This shaft carries everything that turns in a robot servo motor, with 30 N m at peak, reversing, and up to 4,000 rpm. Stations run rearward from the mounting face: a keyed pinion with bores of 17 and 24 mm from −68 to −22.5 mm, drawn on by an M6 screw and loaded by 2.8 kN across its teeth at −96; a 25 mm seal lip at −16.5; a 30 mm bearing from −6 to 10; a rotor core and its end plates, 36 mm in bore, from 17 to 100, with a tab 6 mm wide and 2 mm high; a 25 mm bearing from 102 to 117; a keyed 17 mm brake hub from 120 to 134; and a keyed 12.7 mm resolver rotor from 156.8 to 171.8 with an M12 × 1 nut. A cover stands at 179.5, and 6,000 shafts are needed a year.

Bending by the overhung pinion decides the front end. At the pinion's mouth the shaft is 24 mm: 2,800 × 73.5 / 1,357 = 152 MPa, and the 25 mm seal track sees the same at its rear end. Quenched and tempered 42CrMo4, induction hardened there, endures about 220 MPa. Cones with ground root radii join these steps, since sharp shoulders would raise the stress.

A 39 mm collar from 10 to 17 mm stops the front bearing on one side and the rotor on the other. Behind it every step is smaller than the last, so core, bearing, hub and resolver all slide on from the rear. The core's keyway is 6.1 mm wide and runs out over the 31 mm shoulder of the rear bearing.

A retaining ring holds the front bearing. Its groove, 28.6 mm at the root, sees about 110 MPa before notch effect and is the place to watch. The shaft ends at 178.5 mm, 1 mm short of the cover.

The part in FreeCAD (millimetres):

```python
"""Shaft."""

import math
import FreeCAD as App
import Part
from FreeCAD import Vector

FRAME_X = 15.5
SPIGOT_L = 5
SLIP = 0.04
CLOSE = 0.02
CORE_PRESS = 0.05
PRESS = 0.03
BEARING_GRIP = 0.01
LEAD_IN = 0.5
FRONT_BEARING, FRONT_BEARING_X = (30, 62, 16), -6  # 6206-2RZ, with non-contact seals
REAR_BEARING, REAR_BEARING_X = (25, 52, 15), 102  # 6205-2RZ, with non-contact seals
SEAL = (25, 47, 7)
FRONT_CLIP = (28.6, 35.6, 1.5)
HUB_CLIP = (16.2, 21, 1)
CLIP_PLAY = 0.1
BRAKE_X = 122
PINION_END_X = -22.5
PINION_BORE = 24
KEY_SEAT = 17
SHEET = 0.5
SHEETS = 150
CORE_SEAT = 36
CORE_TAB = (6, 2)
BALANCE_T = 4
SHAFT_X, KEY_SEAT_X, JOURNAL_X, SHAFT_END_X = -68, -48, -12.5, 178.5
BLENDS = ((6, 4), (2.5, 10), (2.5, 3))  # length and root radius of the cones up to pinion seat, seal track and front journal
COLLAR_D, SHOULDER_D, HUB_SEAT, RESOLVER_SEAT, NUT_D, NUT_PITCH = 39, 31, 17, 12.7, 12, 1
PINION_KEY, PINION_KEY_X, SHAFT_THREAD_L = (5, 12, 1.9, 1.2, 3), -57, 14
HUB_KEY, RESOLVER_KEY, CENTRE_D = (5, 12, 3, 2.3, 5), (3, 8, 1.8, 1.4, 3), 4
AIR_GAP = 0.2
COUNTER_T = 2.8
ARMATURE_T = 4.8
DISC_T = 5
HUB_X = 120
HUB_L = 14
BODY_L = 19
RESOLVER_ROTOR_L = 15
MOUNT_T = 2.5
MOUNT_GAP = 0.5
PITCH = {3: 0.5, 4: 0.7, 5: 0.8, 6: 1}
SPIGOT_X = FRAME_X + SPIGOT_L
STACK_X, STACK_L = SPIGOT_X + LEAD_IN, SHEET * SHEETS
STACK_END_X = STACK_X + STACK_L
CORE_X, CORE_END_X = STACK_X - BALANCE_T, STACK_END_X + BALANCE_T
FRONT_BEARING_END_X = FRONT_BEARING_X + FRONT_BEARING[2]
DISC_X = BRAKE_X + COUNTER_T
ARMATURE_X = DISC_X + DISC_T
BODY_X = ARMATURE_X + ARMATURE_T + AIR_GAP
BODY_END_X = BODY_X + BODY_L
MOUNT_X = BODY_END_X + MOUNT_GAP
RESOLVER_X = MOUNT_X + MOUNT_T
NUT_X = RESOLVER_X + RESOLVER_ROTOR_L
HUB_KEY_X = HUB_X + HUB_L / 2
RESOLVER_KEY_X = RESOLVER_X + (RESOLVER_ROTOR_L - 2) / 2


def half_section(points):
    """A half section of (diameter, z) points, to be revolved about Z; a third number rounds that corner."""
    corners = [Vector(d / 2, 0, z) for d, z, *_ in points]
    edges, last = [], corners[0]
    for i in range(1, len(points)):
        corner = corners[i]
        if len(points[i]) == 3:
            radius = points[i][2]
            back = (corners[i - 1] - corner).normalize()
            ahead = (corners[i + 1] - corner).normalize()
            half_angle = back.getAngle(ahead) / 2
            start = corner + back * (radius / math.tan(half_angle))
            end = corner + ahead * (radius / math.tan(half_angle))
            middle = corner + (back + ahead).normalize() * (radius / math.sin(half_angle) - radius)
            edges += [Part.LineSegment(last, start).toShape(), Part.Arc(start, middle, end).toShape()]
            last = end
        else:
            edges.append(Part.LineSegment(last, corner).toShape())
            last = corner
    edges.append(Part.LineSegment(last, corners[0]).toShape())
    return Part.Face(Part.Wire(edges))


def ring(bore, outside, width, z):
    """A ring that stands on z."""
    base = Vector(0, 0, z)
    return Part.makeCylinder(outside / 2, width, base).cut(Part.makeCylinder(bore / 2, width, base))


def slot(width, first, last, floor):
    """A round-ended slot along Z, from the floor outward along X."""
    r = width / 2
    a, b = Vector(floor, -r, first), Vector(floor, r, first)
    c, d = Vector(floor, r, last), Vector(floor, -r, last)
    outline = Part.Wire([
        Part.Arc(a, Vector(floor, 0, first - r), b).toShape(),
        Part.LineSegment(b, c).toShape(),
        Part.Arc(c, Vector(floor, 0, last + r), d).toShape(),
        Part.LineSegment(d, a).toShape(),
    ])
    return Part.Face(outline).extrude(Vector(COLLAR_D, 0, 0))


def drill_point(d):
    return d / 2 / math.tan(math.radians(59))


def drill_depth(d, thread_length):
    return thread_length + 3 * PITCH[d]


def tapped_hole(d, length, z):
    """A blind tapped hole from z upward: the thread, and the tap drill beyond it."""
    core, depth = d - PITCH[d], drill_depth(d, length)
    thread = Part.makeCylinder(d / 2, length, Vector(0, 0, z))
    drill = Part.makeCylinder(core / 2, depth - length, Vector(0, 0, z + length))
    point = Part.makeCone(core / 2, 0, drill_point(core), Vector(0, 0, z + depth))
    return thread.multiFuse([drill, point])


def shaft_steps():
    """Each step of the shaft as diameter, from and to."""
    ends = [(KEY_SEAT + PRESS, KEY_SEAT_X), (PINION_BORE + PRESS, PINION_END_X + LEAD_IN), (SEAL[0], JOURNAL_X), (FRONT_BEARING[0] + BEARING_GRIP, FRONT_BEARING_END_X), (COLLAR_D, CORE_X),
            (CORE_SEAT + CORE_PRESS, CORE_END_X), (SHOULDER_D, REAR_BEARING_X), (REAR_BEARING[0] + BEARING_GRIP, HUB_X), (HUB_SEAT - SLIP, RESOLVER_X),
            (RESOLVER_SEAT - CLOSE, NUT_X - 2), (NUT_D, SHAFT_END_X)]
    return [(d, start, end) for (d, end), start in zip(ends, [SHAFT_X] + [end for _, end in ends])]


def shaft_profile():
    """The steps with a lead-in on the side that each is met from; ahead of the front bearing they blend into each other."""
    points = []
    steps = shaft_steps()
    blends = [None, *BLENDS] + [None] * (len(steps) - len(BLENDS) - 1)
    for (d, start, end), blend in zip(steps, blends):
        lead = 0.3 if d < HUB_SEAT - 1 and d != NUT_D else 0.7
        if blend:
            points[-1] += (blend[1],)
            points += [(d, start + blend[0])]
        else:
            points += [(d - 2 * lead, start), (d, start + lead)] if start < CORE_X else [(d, start)]
        points += [(d, end - lead), (d - 2 * lead, end)] if end >= CORE_X else [(d, end)]
    return points


def shaft_grooves():
    """Root diameter, start and width of the grooves for two retaining rings and the thread's run-out."""
    return [(FRONT_CLIP[0], FRONT_BEARING_X - FRONT_CLIP[2] - CLIP_PLAY, FRONT_CLIP[2] + CLIP_PLAY), (HUB_CLIP[0], HUB_X + HUB_L, HUB_CLIP[2] + CLIP_PLAY),
            (NUT_D - 1.6 * NUT_PITCH, NUT_X - 2, 2)]


def shaft_keyways():
    """Width, first and last centre, and the floor's distance from the axis."""
    keys = [(key[0], x - (key[1] - key[0]) / 2, x + (key[1] - key[0]) / 2, seat / 2 - key[2])
            for key, x, seat in ((PINION_KEY, PINION_KEY_X, KEY_SEAT), (HUB_KEY, HUB_KEY_X, HUB_SEAT), (RESOLVER_KEY, RESOLVER_KEY_X, RESOLVER_SEAT))]
    return keys + [(CORE_TAB[0] + 0.1, STACK_X - 0.5, REAR_BEARING_X, CORE_SEAT / 2 - CORE_TAB[1] - 0.3)]


section = half_section([(0, SHAFT_X), *shaft_profile(), (CENTRE_D, SHAFT_END_X), (0, SHAFT_END_X - CENTRE_D / 2 / math.tan(math.radians(30)))])
shaft = section.revolve(Vector(0, 0, 0), Vector(0, 0, 1), 360)
for root, start, width in shaft_grooves():
    shaft = shaft.cut(ring(root, COLLAR_D, width, start))
for width, first, last, floor in shaft_keyways():
    shaft = shaft.cut(slot(width, first, last, floor))
shaft = shaft.cut(tapped_hole(6, SHAFT_THREAD_L, SHAFT_X))

result = shaft.removeSplitter()
Part.show(result)
```
